A lid closes the dirty-water tank of a floor scrubber and forms part of its outside. Datum: x rearward, y from the centreline, z up.
- The body's rim rises 7 degrees rearward through x = 366, z = 1,078. The flanks there are at y = ±274 and lean in by 1 degree. At x = 366 the rim turns down and runs straight to z = 1,043 at x = 290; a radius of 200 rounds this corner. The lid shuts 3 above the rim, all along.
- Front neighbour: ends at x = 285. Rear neighbour: starts at x = 720.
- The tank's mouth, 350 across by 230, is centred at x = 534. A soft lip seal on it fills the 17 mm to the lid.
- Three hinges on the right flank, at x = 430, 545 and 660, each take two M6 screws 36 apart, 26 above the middle of that 3 mm seam and square to it. Their holes are close.
- A cover on top takes four M5 screws at x = 484 and 633, y = ±172. A lanyard takes an M6 at (699, 140), underneath.
- Suction reaches 13 kPa. It opens by 110 degrees.
- 500 a year.

Out to the middle of the seal's lip, suction pulls on the lid with 13 kPa × 0.37 × 0.25 m = 1.2 kN, so it must be stiff without being heavy. A hollow rotomoulding in HDPE with 5 mm walls gives two skins within a depth of some 53 mm, and tools for it are cheap enough at 500 a year.

The lower skin alone would sag over the mouth. A pad with sloping sides, 24 mm deep, stiffens it. Its foot is 330 × 210 mm, so it stays inside the mouth and dips 7 mm into it.

All threads are inserts in blind bosses, and no screw opens the skin. The hinges allow no scatter, so their six bosses are moulded small and drilled to size in a jig.

A closed hollow would breathe through any leak and collect water. A 10 mm hole at the low front end of the underside, outside the seal, lets it breathe and drain. It can't drain the pad, which hangs lower than the skin round it: with the lid shut, up to 0.25 l stays there, 14 mm deep. A second hole there would let the suction into the hollow. Opening the lid fully and shutting it slowly tips most of this water along the right flank to the front, and out of the hole.

CAD program (FreeCAD, mm):

```python
"""Lid."""

import math
import FreeCAD as App
import Part
from FreeCAD import Vector

SIDES = (-1, 1)
X, Y, Z = Vector(1, 0, 0), Vector(0, 1, 0), Vector(0, 0, 1)


def rounded(corners, inset=0):
    """A face through corners (u, v) or (u, v, radius), its outline moved inward by inset."""
    points = [Vector(c[0], c[1], 0) for c in corners]
    hand = math.copysign(1, sum(a.cross(b).z for a, b in zip(points, points[1:] + points[:1])))
    turns = []
    for k, point in enumerate(points):
        before = (point - points[k - 1]).normalize()
        after = (points[(k + 1) % len(points)] - point).normalize()
        angle = math.atan2(before.cross(after).z, before.dot(after))
        point = point + Z.cross(before + after).normalize() * (hand * inset / math.cos(angle / 2))
        radius = corners[k][2] - math.copysign(1, angle * hand) * inset if len(corners[k]) > 2 and corners[k][2] else 0
        if radius > 0:
            leg = radius * math.tan(abs(angle) / 2)
            middle = point + (after - before).normalize() * (radius / math.cos(angle / 2) - radius)
            turns.append([point - before * leg, middle, point + after * leg])
        else:
            turns.append([point])
    edges = []
    for turn, following in zip(turns, turns[1:] + turns[:1]):
        if len(turn) == 3:
            edges.append(Part.Arc(*turn).toShape())
        if (following[0] - turn[-1]).Length > 1e-6:
            edges.append(Part.LineSegment(turn[-1], following[0]).toShape())
    return Part.Face(Part.Wire(edges))


def oblong(u0, u1, v0, v1, radius=0):
    return [(u0, v0, radius), (u1, v0, radius), (u1, v1, radius), (u0, v1, radius)]


def shift(x=0, y=0, z=0):
    return App.Placement(Vector(x, y, z), App.Rotation())


def turned(axis, degrees):
    return App.Placement(Vector(0, 0, 0), App.Rotation(axis, degrees))


def placed(shape, place):
    return shape.transformed(place.toMatrix())


def side_plane(y):
    """Sketch plane with u = x and v = z; its normal is -y."""
    return App.Placement(Vector(0, y, 0), App.Rotation(X, 90))


def cross_plane(x):
    """Sketch plane with u = y and v = z; its normal is +x."""
    return App.Placement(Vector(x, 0, 0), App.Rotation(Y, Z, X, "ZXY"))


def facing(origin, way, across=None):
    """A place whose z axis points the given way."""
    way = Vector(way).normalize()
    if across is None:
        across = X if abs(way.y) > 0.5 or abs(way.z) > 0.999 else Y
    across = (across - way * across.dot(way)).normalize()
    return App.Placement(Vector(origin), App.Rotation(across, way.cross(across), way, "ZXY"))


def slope(degrees):
    """A direction in the side view, from rearward (0) over upward (90) to forward (180)."""
    return Vector(math.cos(math.radians(degrees)), 0, math.sin(math.radians(degrees)))


def on_side(start, end, along, y=0):
    """A place on a stretch of a clockwise side view: z points out of the face, x across the machine."""
    a, b = Vector(start[0], y, start[1]), Vector(end[0], y, end[1])
    run = (b - a).normalize()
    return facing(a + run * along, run.cross(Y), Y)


def grid(span_x, span_y):
    return [shift(u * span_x / 2, v * span_y / 2) for u in SIDES for v in SIDES]


def each(places, pattern):
    return [place * step for place in places for step in pattern]


def half_section(profile):
    return placed(rounded(profile), side_plane(0))


def holes(part, places, diameter, depth=12):
    drill = Part.makeCylinder(diameter / 2, 2 * depth, Vector(0, 0, -depth))
    return part.cut([placed(drill, place) for place in places])


def across(face, y0, y1):
    """A side view (x, z) carried from y0 to y1."""
    return placed(face, side_plane(y0)).extrude(Y * (y1 - y0))


def lengthwise(face, x0, x1):
    """A front view (y, z) carried from x0 to x1."""
    return placed(face, cross_plane(x0)).extrude(X * (x1 - x0))


def sharp_edges(part):
    sharp = []
    for edge in part.Edges:
        faces = [f for f in part.Faces if any(edge.isSame(e) for e in f.Edges)]
        if len(faces) == 2:
            middle = edge.valueAt(sum(edge.ParameterRange) / 2)
            a, b = [f.normalAt(*f.Surface.parameter(middle)) for f in faces]
            if a.dot(b) < 0.999:
                sharp.append(edge)
    return sharp


def flank_edges(part):
    return [e for f in part.Faces if isinstance(f.Surface, Part.Plane) and abs(f.normalAt(0, 0).y) > 0.98 for e in f.OuterWire.Edges]


FLOOR_Z = 280  # top of the chassis, where the body stands
HALF = 288  # half the width at that height
FLANK_LEAN = 1  # the flanks lean in toward the top, degrees
SEAM_X = 290  # the body's front face
TOP_SLOPE = 7  # lid and tank rim rise to the rear, degrees


def half_at(z):
    return HALF - (z - FLOOR_Z) * math.tan(math.radians(FLANK_LEAN))


def rim_at(x, above=0):
    """A point of the side view on, or above, the seam under the lid."""
    return x, 1078 + (x - 366) * math.tan(math.radians(TOP_SLOPE)) + above


def on_flank(x, z, side, turn=0):
    return facing((x, side * half_at(z), z), (0, side, math.tan(math.radians(FLANK_LEAN))), slope(turn))


LID_SEAM = [(SEAM_X, 1043), (*rim_at(366), 200), rim_at(720)]
LEDGE_Z = 600
INSERT = {4: (7, 12, 9), 5: (8, 14, 10), 6: (9, 16, 12), 8: (12, 20, 14)}
JIG_STOCK = 1.5
DRILL_POINT = 118
LID_WALL, LID_GAP, LID_HIGH, LID_CORNER = 5, 3, 56, 20
LID_TOP = [(240, 1062), (*rim_at(345, LID_HIGH), 90), rim_at(800, LID_HIGH)]
LID_UNDER = [(SEAM_X + 5, LID_SEAM[0][1] + LID_GAP + 2.3), (*rim_at(LID_SEAM[1][0], LID_GAP), LID_SEAM[1][2])]
LID_VENT_AT, LID_VENT = on_side(LID_UNDER[1], LID_UNDER[0], 55), 10  # the hollow lid breathes and drains at its low end, outside the seal
CAP_AT = on_side(LID_TOP[1], LID_TOP[2], 205) * turned(Z, -90)
CAP_HOLES = each([shift(10, 0)], grid(150, 344))
HINGES = [on_flank(*rim_at(x, LID_GAP / 2), 1, TOP_SLOPE) for x in (430, 545, 660)]
HINGE_HOLES = (36, 52)
HINGES_ON_LID = each(HINGES, grid(*HINGE_HOLES)[0::2])
TIE_X = 720
LANYARD_X = 699
LANYARD_EYES = [facing((LANYARD_X, 140, rim_at(LANYARD_X, LID_GAP)[1]), slope(270 + TOP_SLOPE), Y)]  # on the lid
TANK_REAR = 690
TANK_GAP = 14
TANK_SIDE = [(305, LEDGE_Z, 16), (305, 1045, 16), (*rim_at(385, -TANK_GAP), 40), (*rim_at(TANK_REAR, -TANK_GAP), 16), (TANK_REAR, LEDGE_Z, 16)]
TANK_MOUTH_AT = on_side(TANK_SIDE[2], TANK_SIDE[3], 150)
LID_DISH = (TANK_MOUTH_AT * shift(0, 0, (TANK_GAP + LID_GAP) * math.cos(math.radians(TOP_SLOPE))) * turned(X, 180), (170, 50), 20, 24, 80)  # stiffens the lid inside the mouth


def insert_room(size, wall, stock):
    """The domed pin that leaves an insert's hole, and the melt that gathers on it, a little thicker than the wall."""
    cover = 1.07 * wall
    radius, deep = INSERT[size][0] / 2 - stock + cover, INSERT[size][1] + cover
    root = [(radius, -wall - 1), (radius + 2, 1 - wall), (0, 1 - wall)] if wall else [(radius, 2), (0, 2)]
    return half_section([(0, -deep), (radius, -deep, radius - 0.5), *root]).revolve(Vector(0, 0, 0), Z, 360)


def moulded_round(form, inserts, inset, jigged=(), stock=JIG_STOCK):
    """The form less its pins. The melt covers each of them: the skin stays whole, and all of an insert's knurl lies in plastic."""
    return form.cut([placed(insert_room(size, inset, stock if place in jigged else 0), place) for size, places in inserts.items() for place in places])


def seat_depths(size):
    """A drilled seat ends 1 under its insert: the depths of its full diameter and of the drill's point."""
    diameter, _, long = INSERT[size]
    return long + 1, long + 1 + diameter / 2 / math.tan(math.radians(DRILL_POINT / 2))


def drilled_seats(part, places, size):
    radius, (full, point) = INSERT[size][0] / 2, seat_depths(size)
    seat = half_section([(0, -point), (radius, -full), (radius, 1), (0, 1)]).revolve(Vector(0, 0, 0), Z, 360)
    return part.cut([placed(seat, place) for place in places])


def front_view(inset):
    return rounded([(-half_at(0), 0), (half_at(0), 0), (half_at(1400), 1400), (-half_at(1400), 1400)], inset)


def pad(place, size, radius, high, run, inset, root=1):
    """A raised panel on a face: size and radius of its top, its height, and the width of its sloping edge. Turned round and taken away, it is a sunk one."""
    lean = run / high
    top = oblong(-size[0] / 2, size[0] / 2, -size[1] / 2, size[1] / 2, radius)
    sections = []
    for z in (-max(inset, 0) - root, high - inset):
        face = rounded(top, (z - high) * lean + inset * math.hypot(1, lean))
        sections.append(placed(face, place * shift(0, 0, z)).OuterWire)
    return Part.makeLoft(sections, True, True)


def lid_form(inset):
    dish = pad(*LID_DISH, inset)
    lid = across(rounded([*LID_TOP, (800, 950), (240, 950)], inset), -400, 400)
    lid = lid.common(lengthwise(front_view(inset), 0, 1200)).Solids[0]
    lid = lid.makeFillet(LID_CORNER - inset, [e for e in flank_edges(lid) if e.BoundBox.ZMin > 1000])
    under = rounded([*LID_UNDER, rim_at(TIE_X - LID_GAP, LID_GAP), (TIE_X - LID_GAP, 1300), (SEAM_X - 25, 1300)], inset)
    lid = lid.common(across(under, -400, 400)).Solids[0]
    lid = lid.makeFillet(6 - inset, sharp_edges(lid))
    return lid.fuse(dish).removeSplitter()


LID_INSERTS = {6: HINGES_ON_LID + LANYARD_EYES, 5: each([CAP_AT], CAP_HOLES)}

lid = moulded_round(lid_form(0), LID_INSERTS, 0, HINGES_ON_LID)
lid = lid.cut(moulded_round(lid_form(LID_WALL), LID_INSERTS, LID_WALL, HINGES_ON_LID))
lid = drilled_seats(lid, HINGES_ON_LID, 6)
lid = holes(lid, [LID_VENT_AT], LID_VENT, 8)

result = lid
Part.show(result)
```
